At the rear of a robot's track, a chain wheel turns on a fixed axle that can be moved 9 mm rearwards to tension the chain, and 2.5 mm forwards before the wheel meets the chain guide. Counting outwards from the hull's wall, an inner plate with a level slot 8.3 mm high fills 0 to 4 mm, the wheel's 12 x 28 x 8 bearing 21 to 29 mm, and a spacer sleeve reaches from there to an outer plate at 39 mm, where an M6 screw comes in through another slot; an M6 jack screw, lying along the track 11 mm from the wall, pushes the axle rearwards. The axle must not turn, carries up to 460 N at the bearing when the robot pulls forwards, and works in water and grease; make 200 a year.

Two flats, 8 mm apart, sit in the inner plate's slot, so the axle slides but can't turn. That also keeps the M6 cross thread for the jack screw level.

The body is 16 mm thick, which leaves metal round the cross thread and a shoulder for the bearing's inner ring. From there a 12 mm pin runs outwards. It stops 0.5 mm short of the outer plate, so the end screw, in a 12 mm deep thread, clamps plate, sleeve and inner ring against the shoulder, not against the pin's end.

The chain pulls along both plates' slots, so the inner plate doesn't hold the axle against it. The jack screw does, and the outer plate by the end screw's grip alone. That plate's share is 460 x 14 / 31 = 208 N; tightened to 5 N m, the screw clamps with some 4 kN, which holds 400 N at a friction of 0.1. With these supports about 31 mm apart, 460 N bends the pin by some 3.5 N m at the bearing. On 12 mm with a 6 mm hole that is 22 MPa.

Stainless 303 turns and taps well and doesn't seize in its slot with rust. The flats are milled afterwards.

The part in FreeCAD (millimetres):

```python
"""Idler axle. Its inner end lies at z = 0, 0.5 outside the hull's wall, and z points outwards. Stations count from the hull's middle; the wall is at 85."""

import FreeCAD as App
import Part
from FreeCAD import Vector

PITCH = {3: 0.5, 4: 0.7, 5: 0.8, 6: 1.0, 8: 1.25, 10: 1.5}  # metric coarse threads
B6001 = (12, 28, 8)
EDGE = 0.5  # chamfer on turned edges and bore mouths
HULL_W = 170
TRACK_Y = 110
WALL_OUT = HULL_W / 2
INNER_PLATE_T = 4
POST_Y = WALL_OUT + INNER_PLATE_T
POST_L = 35
SIDE_PLATE_Y = POST_Y + POST_L
IDLER_BEARING_Y = TRACK_Y - B6001[2] / 2
AXLE_PIN_D, AXLE_FLATS, AXLE_FLATS_END = 12, 8, POST_Y + 0.3  # the flats key the axle in its slot
AXLE_D = 16
AXLE_Y = WALL_OUT + 0.5
AXLE_THREAD = 12
JACK_Y = 96


def outline(*points):
    """A half section through (radius, z) points."""
    corners = [Vector(r, 0, z) for r, z in points]
    return Part.Face(Part.makePolygon(corners + corners[:1]))


def turned(section):
    return section.revolve(Vector(0, 0, 0), Vector(0, 0, 1), 360)


def drilled(d, depth):
    """A blind hole down from the origin, with the drill's point."""
    return turned(outline((0, 0), (0, -depth - 0.3 * d), (d / 2, -depth), (d / 2, 0)))


def tap_drill_depth(m, depth):
    return depth + 2 * PITCH[m]


def tapped(m, depth):
    """A blind tapped hole down from the origin."""
    thread = Part.makeCylinder(m / 2, depth, Vector(0, 0, -depth))
    return drilled(m - PITCH[m], tap_drill_depth(m, depth)).fuse(thread).removeSplitter()


AXLE_END = SIDE_PLATE_Y - 0.5

pin_r, axle_r, bearing_r = AXLE_PIN_D / 2, AXLE_D / 2, B6001[0] / 2
flats_z = AXLE_FLATS_END - AXLE_Y
bearing_z = IDLER_BEARING_Y - AXLE_Y
end_z = AXLE_END - AXLE_Y

axle = turned(outline(
    (0, 0),
    (pin_r - EDGE, 0),
    (pin_r, EDGE),
    (pin_r, flats_z),
    (axle_r - EDGE, flats_z),
    (axle_r, flats_z + EDGE),
    (axle_r, bearing_z - EDGE),
    (axle_r - EDGE, bearing_z),
    (bearing_r, bearing_z),
    (bearing_r, end_z - EDGE),
    (bearing_r - EDGE, end_z),
    (0, end_z),
))

for y in (-AXLE_FLATS / 2 - AXLE_D, AXLE_FLATS / 2):
    axle = axle.cut(Part.makeBox(AXLE_D, AXLE_D, flats_z, Vector(-AXLE_D / 2, y, 0)))

axle = axle.cut(tapped(6, AXLE_THREAD).translated(Vector(0, 0, end_z)))

# M6 for the tension screw
axle = axle.cut(Part.makeCylinder(3, 2 * AXLE_D, Vector(-AXLE_D, 0, JACK_Y - AXLE_Y), Vector(1, 0, 0)))

result = axle.removeSplitter()
Part.show(result)
```
